- Two parallel rods guide the carriage of a syringe pump's screw drive and tie its two frame plates together.
- Datum: the rod's left end, which seats against the left plate. The right plate's seat is 169 mm away.
- Each end enters a 6.12 mm socket, 6 mm deep. An M3 x 8 screw comes through 3 mm of plate and draws the rod against its seat.
- The acetal carriage slides over 122 mm, at up to 30 mm/min in use and faster by hand. It has a 6.2 mm round hole for one rod and a slot 6.2 mm wide for the other.
- Side load where it bends the rod most: the plunger's 100 N acts 58 mm off the screw's line. With the carriage 43 mm from the right plate and 69 mm from the tube's bush, that is 5,800 / 69 = 84 N, possibly all on one rod.
- Indoors, inside a closed case, lightly greased.
- 20,000 a year.

The rod is a straight 6 mm bar, 169 mm long, so I turn it from drawn stainless 303. This grade cuts and taps cleanly and needs no plating that could wear off under the carriage.

**Bending:** the free length between the sockets is 157 mm. With 84 N at 43 mm from the right socket, the moment is 84 x 114 x 43 / 157 = 2,620 N mm. A 6 mm rod has a section modulus of 21.2 mm³, so it sees about 124 N/mm², roughly half the yield of soft 303.

**Ends:** both are tapped M3. The screw reaches 8 - 3 = 5 mm into the rod and the thread is 6.5 mm deep, so the screw clamps the plate before it runs out of thread. The drill goes 2 mm deeper to leave room for the tap's point. Chamfers of 0.4 mm lead the rod into its sockets and through the carriage.

Both ends are alike, so it can't be fitted the wrong way round.

CAD program (OpenSCAD, mm):

```openscad
// Guide rod.

$fn = 96;

GUIDE_D = 6;
LEFT_X = -85;
RIGHT_X = 78;
SOCKET = 6;

GUIDE_L = RIGHT_X + SOCKET - LEFT_X;
GUIDE_TAP = 6.5;
CHAMFER = 0.4;
eps = 0.01;

module rod_blank() {
    r = GUIDE_D / 2;
    rotate_extrude()
        polygon([
            [0, 0],
            [r - CHAMFER, 0],
            [r, CHAMFER],
            [r, GUIDE_L - CHAMFER],
            [r - CHAMFER, GUIDE_L],
            [0, GUIDE_L]
        ]);
}

// M3
module tapped_hole() {
    translate([0, 0, -eps]) {
        cylinder(d = 3, h = GUIDE_TAP + eps);
        cylinder(d = 2.5, h = GUIDE_TAP + 2 + eps);
    }
}

difference() {
    rod_blank();
    tapped_hole();
    translate([0, 0, GUIDE_L])
        rotate([180, 0, 0])
            tapped_hole();
}
```
